Six moulded arms hang from this deck of a multirotor aircraft, and the flight controller floats above it. Positions are from the craft's centre, x right and y to the nose.

- Arms every 60° from x, roots starting at radius 94. Each has a locating lug 8 x 12.5 mm (12.5 across the arm), 1.8 high, centred at radius 106.
- Threads for M2.5 in each arm at (98, 0), (114, 7) and (114, -7), along and across it.
- In a landing each arm pushes inward with up to 410 N.
- Controller: four rubber dampers that button into 4 mm holes in a 1.5 mm panel, 37 mm square, centred at (0, -1).
- Guard pillars: M3 on 45 x 55 mm. A receiver, 38 x 20 mm, is taped underneath at (0, -40.5).
- Signal leads go down ahead of the controller, near y = 55. Plugs of 2.5 x 7.5 mm must pass after a 0.6 mm rubber edging is fitted.
- Low weight; 3,000 a year.

The dampers fix the sheet at 1.5 mm, so strength has to come from the outline and the alloy. I use 6061-T6, laser-cut flat and anodised black. There is no bend, so the harder temper does no harm.

A hexagon 163 mm across its flats grows a tapered lobe toward each arm, 28.6 mm wide at the tip. The roots between lobes are rounded to 28 mm. The lug's window, 8.5 x 13 mm, leaves 0.25 mm of play a side. Beside it the lobe keeps at least 18 mm of metal, and 410 N gives 15 MPa there.

The lead slot is an arc 9 mm wide, which leaves 7.8 mm inside the edging for a 7.5 mm plug. The same slot repeats between all the arms. With six 9 mm holes, these openings save about 8 g. A 36 mm hole under the controller saves another 4 g.

The part in FreeCAD (millimetres):

```python
"""Top plate."""

import math
import FreeCAD as App
import Part
from FreeCAD import Vector

STATIONS = ["right", "front right", "front left", "left", "rear left", "rear right"]
ARMS = len(STATIONS)
ARM_STEP = 360 // ARMS
PLATE_T = 1.5
SCALLOP_R, SCALLOP_FILLET = 81.5, 28
LOBE_R, LOBE_W, LOBE_FLARE = 118.5, 28.6, 8.3  # tip radius, tip width, degrees a side
CORNER_R = 1.5
ARC_SLOT_R, ARC_SLOT_W, ARC_SLOT_ANGLE, ARC_SLOT_CORNER = 55.5, 9, 30, 3
PORT_R, PORT_D = 70, 9
LUG_R, WINDOW_L, WINDOW_W = 106, 8.5, 13
TOP_SCREWS = [(98, 0), (114, 7), (114, -7)]  # along and across an arm
CLEAR_M25 = 3.1
CLEAR_M3 = 3.6
TOP_CUTOUT_D = 36  # lightens the top plate under the controller
GUARD_X = 45
GUARD_Y = 55
ROOT_R = 94
FC_HOLES = 37
FC_Y = -1
DAMPER_NECK = 4


def tan(degrees):
    return math.tan(math.radians(degrees))


def polar(r, degrees):
    return r * math.cos(math.radians(degrees)), r * math.sin(math.radians(degrees))


def corners(x, y):
    return [(i * x / 2, j * y / 2) for i, j in ((1, 1), (-1, 1), (-1, -1), (1, -1))]


DAMPERS = [(x, y + FC_Y) for x, y in corners(FC_HOLES, FC_HOLES)]


def prism(points):
    wire = Part.makePolygon([Vector(x, y, 0) for x, y in points + points[:1]])
    return Part.Face(wire).extrude(Vector(0, 0, PLATE_T))


def hole(x, y, d):
    return Part.makeCylinder(d / 2, PLATE_T, Vector(x, y, 0))


def around(shape, start=0):
    """One copy of the shape per arm, turned about the plate's centre."""
    return [shape.rotated(Vector(0, 0, 0), Vector(0, 0, 1), start + i * ARM_STEP) for i in range(ARMS)]


def upright_edges(shape):
    return [e for e in shape.Edges if abs(e.BoundBox.ZLength - PLATE_T) < 0.001]


def radius_of(edge):
    return math.hypot(edge.CenterOfMass.x, edge.CenterOfMass.y)


def star(tip_r):
    """The plate's outline: a hexagon with a tapered lobe on each corner, less the arc slots and the 9 mm holes."""
    corner_r = SCALLOP_R / math.cos(math.radians(ARM_STEP / 2))
    hexagon = prism([polar(corner_r, i * ARM_STEP) for i in range(ARMS)])
    tip, root = (LOBE_W / 2 + (LOBE_R - r) * tan(LOBE_FLARE) for r in (tip_r, PORT_R))
    lobe = prism([(PORT_R, -root), (tip_r, -tip), (tip_r, tip), (PORT_R, root)])
    outline = hexagon.multiFuse(around(lobe)).removeSplitter()
    outline = outline.makeFillet(SCALLOP_FILLET, [e for e in upright_edges(outline) if radius_of(e) < ROOT_R])
    outline = outline.makeFillet(CORNER_R, [e for e in upright_edges(outline) if radius_of(e) > tip_r])
    return outline.cut(around(hole(PORT_R, 0, PORT_D)) + around(arc_slot(), ARM_STEP / 2))


def arc_slot():
    inner, outer = ARC_SLOT_R - ARC_SLOT_W / 2, ARC_SLOT_R + ARC_SLOT_W / 2
    section = Part.Face(Part.makePolygon([
        Vector(inner, 0, 0),
        Vector(outer, 0, 0),
        Vector(outer, 0, PLATE_T),
        Vector(inner, 0, PLATE_T),
        Vector(inner, 0, 0),
    ]))
    slot = section.revolve(Vector(0, 0, 0), Vector(0, 0, 1), ARC_SLOT_ANGLE)
    slot = slot.makeFillet(ARC_SLOT_CORNER, upright_edges(slot))
    return slot.rotated(Vector(0, 0, 0), Vector(0, 0, 1), -ARC_SLOT_ANGLE / 2)


outline = star(LOBE_R)

window = Part.makeBox(WINDOW_L, WINDOW_W, PLATE_T, Vector(LUG_R - WINDOW_L / 2, -WINDOW_W / 2, 0))
window = window.makeFillet(CORNER_R, upright_edges(window))

cutouts = around(window)
for x, y in TOP_SCREWS:
    cutouts += around(hole(x, y, CLEAR_M25))
cutouts += [hole(x, y, CLEAR_M3) for x, y in corners(GUARD_X, GUARD_Y)]
cutouts += [hole(x, y, DAMPER_NECK) for x, y in DAMPERS]
cutouts.append(hole(0, FC_Y, TOP_CUTOUT_D))

result = outline.cut(cutouts)
Part.show(result)
```
